- Cross member in the welded bed of an electric hot table. It carries two of the jacks under the hot plate. 200 a year.
- Datum: the middle of its length, and its top face.
- Its ends are welded between two rails, 100 deep, with inner faces 1000 apart and tops flush with it.
- Jack bushes stand 400 each side of the middle. Each has a 34 collar on the top face and a stem of 27.8, 52 long, whose lower end must stand out for a lock nut. Each brings up to 4 kN down.
- A 2 mm pan lies on top, held by M6 screws 450 each side.
- 200 to one side, an upright sleeve of 14 passes through. As the plate grows it moves 6 either way across the member and 1 along it. A spring presses a 44 washer up against the underside with 210 N.
- A wiring box stands 37 from the member's centreline.

Two jacks of 4 kN, each 100 from a rail, bend this member with 400 N m all the way between them. I use sawn 50 x 50 tube with a 6 wall. The 50 height lets the bush's stem stand out by 2, and the wall takes six turns of M6 without a nut.

The moving sleeve needs a slot through both walls, 36 across the tube and 18 along it. That leaves the sleeve 5 to spare each way beyond its travel of 6. It also leaves only 7 of metal at each side, so this is the weakest section: about 4,100 mm³, or 98 MPa, against a yield of 235.

The bush seats are 28 holes drilled through both walls at once, so they line up. The slots are milled after the bed has been welded and stress-relieved, since welding would shift them.

CAD program (CadQuery, mm):

```python
"""Zone bearer. Its underside lies on z = 0, and the datum, its top face, at z = 50."""

import cadquery as cq

WIDTH = 1200
TUBE_W = 50
TAPPED_WALL, TUBE_ROUNDING = 6, 1.5  # thick enough to tap; the corners' outer radius in walls
INNER_W = WIDTH - 2 * TUBE_W
FRAME_THREAD = 6
BEARER_L = INNER_W - 2 * TUBE_W
JACK_Y = 400
JACK_BUSH_D = 28
HOLD_Y = 200
BEARER_SLOT = (36, 18)
PAN_SCREW_Y = 450


def tube(length, height, wall, width=TUBE_W):
    """Hollow section along X, standing on z = 0."""
    outer = (
        cq.Workplane("XY")
        .box(length, width, height)
        .edges("|X")
        .fillet(TUBE_ROUNDING * wall)
    )
    inner = (
        cq.Workplane("XY")
        .box(length, width - 2 * wall, height - 2 * wall)
        .edges("|X")
        .fillet((TUBE_ROUNDING - 1) * wall)
    )
    return outer.cut(inner).translate((0, 0, height / 2))


JACK_SEATS = [(-JACK_Y, 0), (JACK_Y, 0)]
PAN_FIXINGS = [(-PAN_SCREW_Y, 0), (PAN_SCREW_Y, 0)]

jack_holes = cq.Workplane("XY").pushPoints(JACK_SEATS).circle(JACK_BUSH_D / 2).extrude(TUBE_W)
pan_holes = (
    cq.Workplane("XY", origin=(0, 0, TUBE_W / 2))
    .pushPoints(PAN_FIXINGS)
    .circle(FRAME_THREAD / 2)
    .extrude(TUBE_W / 2)
)
hold_slot = cq.Workplane("XY").center(HOLD_Y, 0).slot2D(*BEARER_SLOT, angle=90).extrude(TUBE_W)

result = tube(BEARER_L, TUBE_W, TAPPED_WALL).cut(jack_holes).cut(pan_holes).cut(hold_slot)
```
